- Friction pad that presses on the sliding inner tube of an instrument mast, so that the 43 N head stays put with its clamp open, yet one person can still move it.
- The inner tube is 30 mm square, painted steel. Datum: its front face, y = 0.
- A spring pushes the pad against that face with about 170 N; its seat is at y = 12 mm. Spring outside diameter 13 mm.
- The pad passes a 14.2 mm hole in a plastic guide bush, which it also keeps in place, and is guided from y = 3 mm on in a 14 mm steel bore.
- Travel of the tube: 200 mm, moved a few times a day.
- Dust and damp; no grease. Two a year.

It must rub on paint without scoring it or sticking to it, dry and damp. Acetal does that, takes up hardly any water, and turns cleanly from rod.

With 0.15 to 0.25 friction, 170 N on the pad and the same on the guide behind the tube give 51 to 85 N of drag. That exceeds the head's 43 N, though not by much at the low end, so it needs a trial.

The pad is a plain disc, 13.7 mm in diameter and 12 mm long. It has 0.3 mm play in the steel bore and keeps 9 mm of its length there. The rubbing end has a 0.8 mm chamfer, so its rim doesn't scrape the paint. Pressure on that face is 170 / 115 = 1.5 MPa.

The model, in CadQuery:

```python
"""Drag pad. Rubs with its chamfered face, z = 0."""

import cadquery as cq

DRAG_PAD = (13.7, 12)

diameter, length = DRAG_PAD

result = (
    cq.Workplane("XY")
    .circle(diameter / 2)
    .extrude(length)
    .faces("<Z")
    .edges()
    .chamfer(0.8)
)
```
